On the right table of a screwdriving robot, this plate carries the work holder and two air clamps. Origin: table's middle, x outward, y to the rear.

- Table: x ±84, y ±104; M5 threads at (50, ±78) and (−50, ±55).
- Two 6 mm dowels stand in the table at (−26, ±78) and go on into the work holder.
- Work holder: 110 × 176 mm, centred at x −26, lying flat; M5 screws from above at x −68 and 16, y ±77.
- Clamp cylinders, 40 mm square, centred at (83, ±43); four M4 screws each on a 28 mm square, entering 11 mm.
- Cable-chain bracket: M4 at (76, 81) and (92, 81).
- A closed clamp pulls up with 36 N, 110 mm inward of its cylinder.
- The table starts and stops at 5 m/s², so weight counts.
- The plate must come off its dowels without damage.

The loads are small and the plate rides on a moving table, so I choose phenolic laminate. At 14 mm it weighs about 0.7 kg; aluminium would weigh 1.3 kg. It needs no coating.

Threads are the question. A clamp's moment, 36 N × 110 mm, over 28 mm and two screws gives 70 N a screw. The same screws hold the clamp's head against the cylinder's 245 N, which with the lift adds another 70 N. Over 11 mm of M4 thread these 140 N make 1.2 MPa, which laminate takes easily.

The plate measures 189 × 194 mm. It stands 24 mm beyond the table on the outer side, under the cylinders, with 22 mm corner radii there. Two of its own screws lie beneath the work holder, so all four heads are sunk 7.5 mm.

A recess in the underside of the inner edge, 88 mm long, 14 mm deep and 6 mm high, takes a lever to prise the plate off. The plate is milled first, then reamed and tapped in a jig.

CAD program (FreeCAD, mm):

```python
"""Right fixture base."""

import FreeCAD as App
import Part
from FreeCAD import Vector

UP, DOWN = Vector(0, 0, 1), Vector(0, 0, -1)


def both(half, middle=0):
    """The two places half to each side of middle."""
    return (middle - half, middle + half)


def grid(xs, ys, zs):
    xs, ys, zs = (v if isinstance(v, tuple) else (v,) for v in (xs, ys, zs))
    return [Vector(x, y, z) for x in xs for y in ys for z in zs]


def on_level(spots, z):
    return [Vector(x, y, z) for x, y in spots]


CLEARANCE = {3: 3.4, 4: 4.5, 5: 5.5, 6: 6.6}
COUNTERBORE = {3: 6.2, 4: 7.6, 5: 9.5, 6: 11}
FREE = 0.03
LEAD_IN = 0.3
REAR_Y = 113
TABLE_Y = -330
FIXTURE_X, FIXTURE_HALF, FIXTURE_T, FIXTURE_R, FIXTURE_RECESS = (-81, 108), 97, 14, 22, (14, 88, 6)
FIXTURE_SCREWS = [(50, -78), (50, 78), (-50, -55), (-50, 55)]
NEST_X = -26
NEST_SCREWS = (42, 77)
NEST_DOWEL_Y = both(78)
CLAMP_X = 83
CLAMP_Y = 43
CYLINDER_BOLTS = both(14)
CHAIN_SCREW = 23
Y_CHAIN = dict(end=362)
Y_CHAIN_Y = REAR_Y - CHAIN_SCREW
TOW_Y = Y_CHAIN_Y - Y_CHAIN["end"] + CHAIN_SCREW - TABLE_Y
TOW_SCREW_X = (76, 92)


def block(xs, ys, zs):
    return Part.makeBox(xs[1] - xs[0], ys[1] - ys[0], zs[1] - zs[0], Vector(xs[0], ys[0], zs[0]))


def round_corners(shape, x, radius):
    """Rounds the upright edges at x."""
    edges = [e for e in shape.Edges
             if e.BoundBox.ZLength > 1 and all(abs(v.X - x) < 1e-4 for v in e.Vertexes)]
    return shape.makeFillet(radius, edges)


def tap(m, depth, points, way):
    """A through thread at its major diameter."""
    return [Part.makeCylinder(m / 2, depth, p, way) for p in points]


def ream(d, depth, points, way):
    holes = []
    for p in points:
        lead = Part.makeCone(d / 2 + LEAD_IN, d / 2, LEAD_IN, p, way)
        bore = Part.makeCylinder(d / 2, depth - LEAD_IN, p + way * LEAD_IN, way)
        holes.append(lead.fuse(bore))
    return holes


def counterbore(m, thickness, points, way, sink):
    holes = []
    for p in points:
        head = Part.makeCylinder(COUNTERBORE[m] / 2, sink, p, way)
        shank = Part.makeCylinder(CLEARANCE[m] / 2, thickness, p, way)
        holes.append(head.fuse(shank))
    return holes


FIXTURE_SINK = 7.5


def fixture_features(side):
    inner, outer = FIXTURE_X
    plate = block(FIXTURE_X, both(FIXTURE_HALF), (0, FIXTURE_T))
    plate = round_corners(plate, inner, 3)
    plate = round_corners(plate, outer, FIXTURE_R)

    recess_x = both(FIXTURE_RECESS[0], inner)
    recess = block(recess_x, both(FIXTURE_RECESS[1] / 2), (0, FIXTURE_RECESS[2]))
    recess = round_corners(recess, recess_x[1], 6.5)
    plate = plate.cut(recess)  # to prise it off its dowels

    holes = counterbore(5, FIXTURE_T, on_level(FIXTURE_SCREWS, FIXTURE_T), DOWN, sink=FIXTURE_SINK)
    holes += ream(6 + FREE, FIXTURE_T, grid(NEST_X, NEST_DOWEL_Y, 0), UP)
    holes += tap(5, FIXTURE_T, grid(both(NEST_SCREWS[0], NEST_X), both(NEST_SCREWS[1]), FIXTURE_T), DOWN)
    holes += tap(4, FIXTURE_T, [c + p for c in grid(CLAMP_X, both(CLAMP_Y), FIXTURE_T) for p in grid(CYLINDER_BOLTS, CYLINDER_BOLTS, 0)], DOWN)
    holes += tap(4, FIXTURE_T, grid(TOW_SCREW_X, side * TOW_Y, FIXTURE_T), DOWN)
    return plate.cut(holes).removeSplitter()


result = fixture_features(1)
Part.show(result)
```
